Two ball bearings in a caster wheel must keep their distance when the axle nut is tightened. Their inner rings face each other 22 mm apart, each with a flat side face from about 18 to 24 mm across. The clamp load is about 12.5 kN. Bush tips of 16.95 mm diameter reach 3 mm in from each end, and an M12 bolt runs through. Halfway along, a wall of the turning hub surrounds the part with a 24 mm hole and should not rub on it. The part is shut in the hub for life. Production calls for 100,000 a year.

A plain tube takes the clamp load straight from ring to ring, so tightening the nut does not load the balls sideways. Its length is the 22 mm between the rings.

The outside is 22 mm, which leaves 1 mm all round in the hub's hole. The bore is 18 mm and slips over both bush tips, which hold the tube off the hub wall. The 2 mm wall gives 126 mm² of section, so 12.5 kN makes 99 MPa, and nearly the whole end face lands on the bearing rings.

C10C steel is cold-formed to length in the die and pierced, which gives square ends without turning. Zinc plating protects it.

The model, in OpenSCAD:

```openscad
// Spacer.

$fn = 96;

seat_y = 11;
spacer_d = 22;
spacer_wall = 2;  // between the inner rings
outside = spacer_d;
bore = spacer_d - 2 * spacer_wall;
high = 2 * seat_y;
eps = 0.01;

difference() {
    cylinder(d = outside, h = high);
    translate([0, 0, -eps])
        cylinder(d = bore, h = high + 2 * eps);
}
```
